We need the middle body of a servo motor, 33 long, inside a 60 square. Datum: front face and motor axis, y up.

It grips a steel stator, 56.57 diameter, from z 5.3 to 29.8, against 1.9 N m, and must still grip when 50 K warmer than the shop. A 1.5 pin, centred on the stator's rim 165° from the top towards -x, sets its angle. Liquid resin must get past the stator from end to end. Behind the stator its windings, 26.45 in radius, run on past the rear face.

In front, a spigot 56.48 x 1.5 enters. Four M3 screws run through at (-16.4, 26) and each quarter turn. M5 mounting screws with 10 mm washers stand in the corners at (±24.75, ±24.75).

A plug is held on the top flat by two M2 screws at x ±8.5, z 31.3; their holes must not open inwards. An M3 earth screw enters the rear face 5.4 deep at (16, 26.5). Yearly need: 50,000.

Almost everything here runs straight through, so one extruded 6063-T6 section carries the flutes, keyway and resin grooves. It is sawn, bored and drilled. Aluminium also spreads the stator's heat.

The bore is 56.5, so the stator is 0.07 tight. Warming by 50 K costs 11e-6 × 50 × 56.5 = 0.03, and more than half the grip remains. The bore stops at z 29.8; the hollow beyond it stays 55.2 and forms the shoulder that places the stator.

The wall is 1.55 at the flats and about the same at the flutes. It is thinnest, 0.8, between the bore and the M3 holes.

Three grooves, 3 wide, pass the resin, and a 1.6 keyway takes the pin. Two inward ribs survive in the unbored end and thicken the top wall to more than 4, so the M2 threads, 3 deep, stay blind. The ribs' crests, at radius 26.7, clear the windings by 0.25. The earth hole is 6.5 deep.

The model, in CadQuery:

```python
"""Frame."""

from math import cos, radians, sin
import cadquery as cq

BODY_SIDE = 59.6
FLUTE_DEPTH = 10.2
FLUTE_R = 5
FRAME_Z = 9
RESIN_Z = 42
FRAME_L = RESIN_Z - FRAME_Z
EDGE = 0.3
BODY_SCREW = (-16.4, 26)
M3_CLEAR = 3.4
STATOR_D = 56.5
STACK_Z = 14.3
SHEET = 0.35
SHEETS = 70
STACK_L = SHEET * SHEETS
STACK_END_Z = STACK_Z + STACK_L
SHOULDER_D = 55.2
KEYWAY_W = 1.6
KEY_ANGLE = 165
RUNNER_W, RUNNER_R, RUNNER_ANGLES = 3, 29.5, (60, 150, 240)  # grooves in the frame lead the resin past the yoke
EARTH_SCREW, EARTH_THREAD_L = (16, 26.5), 6.5
PLUG_SCREWS, PLUG_SCREW_Z, PLUG_SINK = (-8.5, 8.5), 40.3, 2.3
PLUG_THREAD_L = 3
PLUG_RIB = (26.7, 3)
PLUG_RIB_ANGLE = 18


def polar(r, angle):
    """The point at a radius, turned from the y axis."""
    return -r * sin(radians(angle)), r * cos(radians(angle))


def pinwheel(spot):
    x, y = spot
    return [(x, y), (-y, x), (-x, -y), (y, -x)]


def fluted(side, length):
    """The body: a square bar whose corners are fluted for the mounting screws."""
    flutes = (
        cq.Workplane()
        .rarray(side, side, 2, 2)
        .rect(2 * FLUTE_DEPTH, 2 * FLUTE_DEPTH)
        .extrude(length)
        .edges("|Z")
        .fillet(FLUTE_R)
    )
    return (
        cq.Workplane()
        .rect(side, side)
        .extrude(length)
        .cut(flutes)
        .edges("|Z")
        .filter(lambda e: max(abs(e.Center().x), abs(e.Center().y)) > side / 2 - 0.01)
        .fillet(1)
    )


def frame_void():
    """The extrusion's hollow; what the stator's seat leaves of it is the shoulder."""
    crest, radius = PLUG_RIB
    ribs = (
        cq.Workplane()
        .pushPoints([polar(crest + radius, side * PLUG_RIB_ANGLE) for side in (-1, 1)])
        .circle(radius)
        .extrude(FRAME_L)
    )
    void = cq.Workplane().circle(SHOULDER_D / 2).extrude(FRAME_L).cut(ribs)
    for width, end, angle in [(KEYWAY_W, STATOR_D / 2, KEY_ANGLE), *[(RUNNER_W, RUNNER_R, a) for a in RUNNER_ANGLES]]:
        slot = cq.Workplane().center(*polar(end - 2, angle)).slot2D(4 + width, width, angle + 90).extrude(FRAME_L)
        void = void.union(slot)
    return void


def stator_seat():
    """The stator's bore, with a chamfered mouth."""
    r, depth = STATOR_D / 2, STACK_END_Z - FRAME_Z
    return (
        cq.Workplane("XZ")
        .polyline([(0, 0), (r + EDGE, 0), (r, EDGE), (r, depth), (0, depth)])
        .close()
        .revolve(360, (0, 0), (0, 1))
    )


def bored_frame():
    return (
        fluted(BODY_SIDE, FRAME_L)
        .cut(frame_void())
        .cut(stator_seat())
        .copyWorkplane(cq.Workplane("XY", origin=(0, 0, FRAME_L)))
        .pushPoints(pinwheel(BODY_SCREW))
        .hole(M3_CLEAR)
    )


frame = (
    bored_frame()
    .copyWorkplane(cq.Workplane("XY", origin=(0, 0, FRAME_L)))
    .pushPoints([EARTH_SCREW])
    .hole(3, EARTH_THREAD_L)
    # M2 for the power plug
    .copyWorkplane(cq.Workplane("ZX", origin=(0, BODY_SIDE / 2, PLUG_SCREW_Z - FRAME_Z)))
    .pushPoints([(0, x) for x in PLUG_SCREWS])
    .cskHole(2, PLUG_SINK, 90, PLUG_THREAD_L)
)

result = frame
```
